Design the shaft of a quadcopter's outrunner motor. The propeller screws to the bell and the magnets drive the bell directly, so the shaft guides the rotor and holds it down but transmits no drive torque.

All heights are from the motor's mounting face:
- bearings of 4 mm bore at 0 to 4 and 16.7 to 20.7; a spring washer between upper bearing and bell must be free to preload them
- bell with a flat-bottomed 4 mm hole from 21.2 up to 26.4, permanently joined to the shaft
- a 0.5 mm shim and a 0.6 mm E-clip (3.2 mm groove) below the lower bearing
- thrust of 8.5 N upward, and up to 10,200 rpm
- bell removable by hand once the clip is off
- dry outdoor air; 20,000 a year

The bearings need a hard, true journal that does not rust, so the shaft is 420 stainless: cut from rod, turned at both ends, hardened and ground.

It has two diameters. The journal is 3.99 mm and slides in both inner rings, so the spring washer can take up the play and the bell draws out by hand. Above height 21.2 it grows to 4.025 mm, a press fit in the bell. It is pushed home on the hole's flat floor, which sets its height without a gauge. A tapered nose 0.9 mm long starts it straight.

The clip groove is 0.65 mm wide for the 0.6 mm clip and begins 0.45 mm under the bearing. At its 3.2 mm core the thrust gives 8.5 / 8.0 = 1 MPa, so the groove costs no useful strength. The shaft ends 2.4 mm below the mounting face, which leaves 1.3 mm of full metal and chamfer under the groove.

The part in CadQuery (millimetres):

```python
"""Motor shaft."""

import cadquery as cq

BELL_UNDER = 21.2
SHAFT_Z, JOURNAL_D, SHAFT_PRESS_D, SHAFT_NOSE, LEAD_IN = (-2.4, 26.4), 3.99, 4.025, 0.9, 0.3  # it slides in the bearings, and is pressed home on the flat floor of its hole
SHIM_T = 0.5
CLIP_GROOVE_D = 3.2
CLIP_T = 0.6
CLIP_PLAY = 0.05


def turned(points):
    """A solid of revolution about z from its half section (r, z)."""
    return cq.Workplane("XZ").polyline(points).close().revolve(360, (0, 0), (0, 1))


(z0, z1), r, head, groove = SHAFT_Z, JOURNAL_D / 2, SHAFT_PRESS_D / 2, -SHIM_T - CLIP_T
shaft = turned([(0, z0), (r - 0.3, z0), (r, z0 + 0.3), (r, groove), (CLIP_GROOVE_D / 2, groove), (CLIP_GROOVE_D / 2, CLIP_PLAY - SHIM_T), (r, CLIP_PLAY - SHIM_T),
                (r, BELL_UNDER), (head, BELL_UNDER), (head, z1 - SHAFT_NOSE), (head - LEAD_IN, z1), (0, z1)])

result = shaft
```
